One gear for several places in a robot thumb's drives, 6,000 a year.

- Sits on 3 mm shafts with a flat 1.1 mm from the axis. The shaft offers 4 mm of length, or 3.8 mm where it ends in an M2 stud with a nut.
- Meshes with an identical gear at 9 mm centres, or with a 22-tooth gear of module 0.5 at 10 mm centres.
- On the shafts with a stud, the nut presses on the gear's outer end, and its inner end clamps a bearing's inner ring, 4.95 mm across. It reaches that ring through a fixed plate, 1 mm thick with a 5.8 mm hole.
- Some of the shafts belong to small gearheads, which must not be pressed on endwise.
- Torque: up to 0.13 N m, both ways.
- Greased, indoors.

The centres and the module give 18 teeth and a pitch diameter of 9 mm. The torque puts 0.13 N m / 4.5 mm = 29 N on the teeth. With a face of 2.5 mm the roots see only about 75 MPa, but the flanks see some 700 MPa of contact pressure. Soft steel would pit, so I use 16MnCr5, hob the teeth and carbonitride them.

A hub 1.5 mm long carries the teeth past the 1 mm plate, with 0.5 mm to spare. Its 4.2 mm diameter passes the hole and presses on the bearing's inner ring alone. Hub and teeth fill the 4 mm of shaft. On the shafts with a stud they stand 0.2 mm past the seat, so the nut clamps the gear and not the shaft's shoulder.

A press fit would load the gearheads, so the bore is 3.05 mm and slides on. Its broached flat drives, and retaining compound takes out the play. Each tooth is thinned by 0.02 mm for backlash.

The part in CadQuery (millimetres):

```python
"""Spur gear."""

import math
import cadquery as cq

BOND = 0.05
JOURNAL_D = 3.0
JOURNAL_FLAT = 1.1
GEAR_MODULE = 0.5
GEAR_TEETH = 18
GEAR_WIDTH = 2.5
GEAR_HUB = (4.2, 1.5)
BACKLASH = 0.02
GEAR_BORE = (JOURNAL_D + BOND, JOURNAL_FLAT)  # the flat drives, retaining compound takes out its play: no pressing force goes through a gearhead


def polar(radius, angle):
    return radius * math.cos(math.radians(angle)), radius * math.sin(math.radians(angle))


def d_shape(plane, d, flat):
    """A round with one flat, toward +u."""
    v = math.sqrt((d / 2) ** 2 - flat**2)
    return plane.moveTo(flat, v).threePointArc((-d / 2, 0), (flat, -v)).close()


def teeth(plane, module, count):
    """An involute wheel of 20 degrees, with a tooth on +u."""
    pitch, pressure = module * count / 2, math.radians(20)
    base, root, tip = pitch * math.cos(pressure), pitch - 1.25 * module, pitch + module
    involute = lambda r: math.tan(math.acos(min(base / r, 1))) - math.acos(min(base / r, 1))
    half = lambda r: math.degrees((math.pi * module / 2 - BACKLASH) / (2 * pitch) + involute(pitch) - involute(r))
    foot = max(base, root + 0.25 * module)
    flank = (foot, (foot + tip) / 2, tip)
    for k in range(count):
        a = 360 * k / count
        up, down = ([polar(r, a + s * half(r)) for r in (root, *flank)] for s in (-1, 1))
        plane = plane.lineTo(*up[0]) if k else plane.moveTo(*up[0])
        plane = (
            plane.lineTo(*up[1])
            .threePointArc(up[2], up[3])
            .lineTo(*down[3])
            .threePointArc(down[2], down[1])
            .lineTo(*down[0])
        )
    return plane.close()


wheel = teeth(cq.Workplane("XY", origin=(0, 0, GEAR_HUB[1])), GEAR_MODULE, GEAR_TEETH).extrude(GEAR_WIDTH)
hub = cq.Workplane("XY").circle(GEAR_HUB[0] / 2).extrude(GEAR_HUB[1])
bore = d_shape(cq.Workplane("XY", origin=(0, 0, -1)), *GEAR_BORE).extrude(6)

result = wheel.union(hub).cut(bore)
```
